Insulating end piece between a motor's stator tooth and its coil, one at each end of twelve teeth: 72,000 a year. Heights are from the stack's end face, radii from the motor's axis, measured along the tooth's centre line.

- Tooth: 16 mm wide, from radius 56.5 to 75.5. A 2.6 mm hole in the stack lies at radius 78.5, on the tooth's centre line.
- Slot liners, 0.25 mm thick, stand 3 mm out of the stack along both flanks.
- Coil: 1.66 mm enamelled wire, wound tight by a needle; two layers near the bore, four near the outside, 1.73 mm each.
- At the rear end of the stack the coil's ends rise at radius 78, 9.1 mm to one side of the centre line and 14.3 mm to the other, and must stay there for soldering.
- At that end, too, a 2 mm circuit board lies at height 14.5, with a 2.7 mm hole over the one in the stack.
- Winding heat, then potting in epoxy.

This is a small shape with walls, slots and pegs, needed 72,000 times a year, so it is injection moulded. Glass-filled, flame-retardant polyamide 6 bears the pull of the wire and the heat.

The saddle over the tooth is 5.5 mm high, with edges of 2.25 mm radius; the liners on its flanks hold the wire 0.25 mm further out, so it bends round 2.5 mm. It is hollow underneath, which leaves a 1.6 mm crown, like the walls.

Two walls keep the turns in place. Two layers reach 9.0 mm and four reach 12.4 mm, so the inner wall is 11 mm high and the outer one 14.5 mm, where it also carries the board. Three posts stiffen the outer wall. Two are slotted for the coil's ends. The slots have the wire's width, 1.66 mm, only at their floor, and their draft opens them to 1.82 mm at the top, so plain slots would leave the wire loose. A slim, round crush rib therefore runs down both sides of each slot at radius 78, the two 1.45 mm apart at the floor and 1.55 mm at the top. They nip the wire by at least 0.1 mm and hold it there for soldering. The middle one carries a 2.5 mm peg that reaches 3 mm into the stack and, at the other end, 4.5 mm up through the board.

CAD program (CadQuery, mm):

```python
"""Coil cap. Sits on the end of a tooth (z = 0), between the cuffs of two liners."""

import math

import cadquery as cq

TOOTH_W = 16
SHOE_BACK = 56.5
SLOT_FLOOR = 75.5
LINER_T = 0.25
LINER_CUFF = 3
CAP_CROWN, CAP_WALL = 5.5, 1.6
CAP_INNER, CAP_OUTER = (25, 11), (38, 14.5)  # width and height of the two coil walls
POST_END, POST_W = 80.5, 4.2  # the cap's three posts: two grip the coil's ends, one carries the pegs
RIB_GAP, RIB_R = (1.45, 1.55), 0.4  # between the two crush ribs of a slot, at its floor and at the top; a rib's radius at the top
PEG_R = 78.5
PEG_D = 2.5
PEG_L = (3, 4.5)
COIL_HALF, COIL_BEND_R = TOOTH_W / 2 + LINER_T, CAP_CROWN - LINER_CUFF  # the first layer lies on the liner
WIRE_D = 1.66
WIRE_PITCH = 1.73
OUTER_TURN = 74.35
LAYERS = [range(10), range(8, 0, -1), range(2, 5), range(3, 0, -1)]
END_AT = 78


def revolved(points, x, y):
    """Half a section (r, z), revolved about the upright axis through (x, y)."""
    return cq.Workplane("XZ", origin=(x, y, 0)).polyline(points).close().revolve(360, (0, 0, 0), (0, 1, 0))


TURNS = [(OUTER_TURN - place * WIRE_PITCH, layer) for layer, places in enumerate(LAYERS) for place in places]
COIL_ENDS = [(END_AT, side * (COIL_HALF + WIRE_PITCH * (layer + 0.5))) for side, (_, layer) in ((1, TURNS[0]), (-1, TURNS[-1]))]


def cap_walls():
    """The cap's two walls, the outer one with its posts."""
    inner = (
        cq.Workplane(origin=(SHOE_BACK - CAP_WALL / 2, 0, 0))
        .rect(CAP_WALL, CAP_INNER[0])
        .extrude(CAP_INNER[1], taper=0.7)
    )
    plan = (
        cq.Sketch()
        .push([(SLOT_FLOOR + CAP_WALL / 2, 0)])
        .rect(CAP_WALL, CAP_OUTER[0])
        .push([((SLOT_FLOOR + POST_END) / 2, y) for y in (0, *(y for _, y in COIL_ENDS))])
        .rect(POST_END - SLOT_FLOOR, POST_W)
        .clean()
    )
    outer = cq.Workplane().placeSketch(plan).extrude(CAP_OUTER[1], taper=0.7)
    return inner, outer


span, middle, half, radius = SLOT_FLOOR - SHOE_BACK, (SLOT_FLOOR + SHOE_BACK) / 2, TOOTH_W / 2, COIL_BEND_R - LINER_T
peg, low, high = PEG_D / 2, -PEG_L[0], CAP_OUTER[1] + PEG_L[1]

part = (
    cq.Workplane("YZ", origin=(SHOE_BACK - 0.5, 0, 0))
    .polyline([(-half, 0), (half, 0), (half - 0.05, CAP_CROWN), (0.05 - half, CAP_CROWN)])
    .close()
    .extrude(span + 1)
    .edges("|X and >Z")
    .fillet(radius)
)
for wall in cap_walls():
    part = part.union(wall)

hollow = cq.Sketch().rect(span - 1, TOOTH_W - 2 * CAP_WALL).vertices().fillet(1)
part = part.cut(
    cq.Workplane(origin=(middle, 0, 0)).placeSketch(hollow).extrude(CAP_CROWN - CAP_WALL, taper=10)
)

# slots for the coil's ends
slot_l = END_AT - SLOT_FLOOR + WIRE_D
flare = 2 * CAP_OUTER[1] * math.tan(math.radians(0.5))
for x, y in COIL_ENDS:
    slot = (
        cq.Workplane(origin=(x + WIRE_D / 2 - slot_l / 2, y, CAP_CROWN))
        .rect(slot_l, WIRE_D)
        .workplane(offset=CAP_OUTER[1])
        .rect(slot_l + flare, WIRE_D + flare)
        .loft()
    )
    part = part.cut(slot)

rib_foot = RIB_R + (RIB_GAP[1] - RIB_GAP[0]) / 2
rib = [(0, CAP_CROWN), (rib_foot, CAP_CROWN), (RIB_R, CAP_OUTER[1]), (0, CAP_OUTER[1])]
for x, y in COIL_ENDS:  # crush ribs that nip the wire
    for side in (1, -1):
        part = part.union(revolved(rib, x, y + side * (RIB_GAP[1] / 2 + RIB_R)))

pegs = [(0, low), (peg - 0.4, low), (peg, low + 0.8), (peg, high - 1.5), (peg - 0.7, high), (0, high)]
part = part.union(revolved(pegs, PEG_R, 0))

result = part
```
